In the hip and knee joints of a walking exoskeleton, needle bearings carry the radial load but none along the axis. This part takes that load, and keeps dirt out of the bearing.
- It lies between the bearing's outer ring, which turns with the leg, and a fixed aluminium side plate. The gap is 1.5 mm.
- The outer ring is 28 mm outside. On one side of each joint, a sensor ring of 28.6 mm bore surrounds the place.
- Inside it stands a fixed spacer, 18 mm outside.
- Axial load: 210 N, from 123 kg on one leg leaning 10° sideways.
- The joint swings to and fro at up to 330°/s.
- No lubrication in service. 160 a year.

Steel turns against anodised aluminium here, with nothing to renew the grease, so the piece between them should be a plain bearing material. Acetal slides dry on both and is cheap to turn from bar and part off.

The outside is 28 mm, the same as the bearing ring, and stays inside the sensor's 28.6 mm. The bore is 20 mm, which leaves 1 mm all round the spacer and still covers nearly all of the ring's face, so the washer closes the bearing as well. The washer's face has 302 mm², and 210 N on it is 0.7 MPa, light for acetal.

The thickness matters most. At 1.45 mm in a 1.5 mm gap the joint has 0.05 mm of play on this side: the leg is guided sideways, but the washer isn't squeezed when the joint is clamped up.

The part in FreeCAD (millimetres):

```python
"""Thrust washer. Takes the leg's sideways load from a needle bearing's outer ring to the side plate, and closes the bearing."""

import FreeCAD as App
import Part
from FreeCAD import Vector

CORE = 16  # half width between the side plates
JOINT_BEARING = (15, 28, 13)
BEARING_GAP = 1.5


def ring(bore, outside, z0, z1):
    base = Vector(0, 0, z0)
    return Part.makeCylinder(outside / 2, z1 - z0, base).cut(Part.makeCylinder(bore / 2, z1 - z0, base))


BEARING_END = BEARING_GAP + JOINT_BEARING[2]

result = ring(20, JOINT_BEARING[1], 0, CORE - BEARING_END - 0.05)
Part.show(result)
```
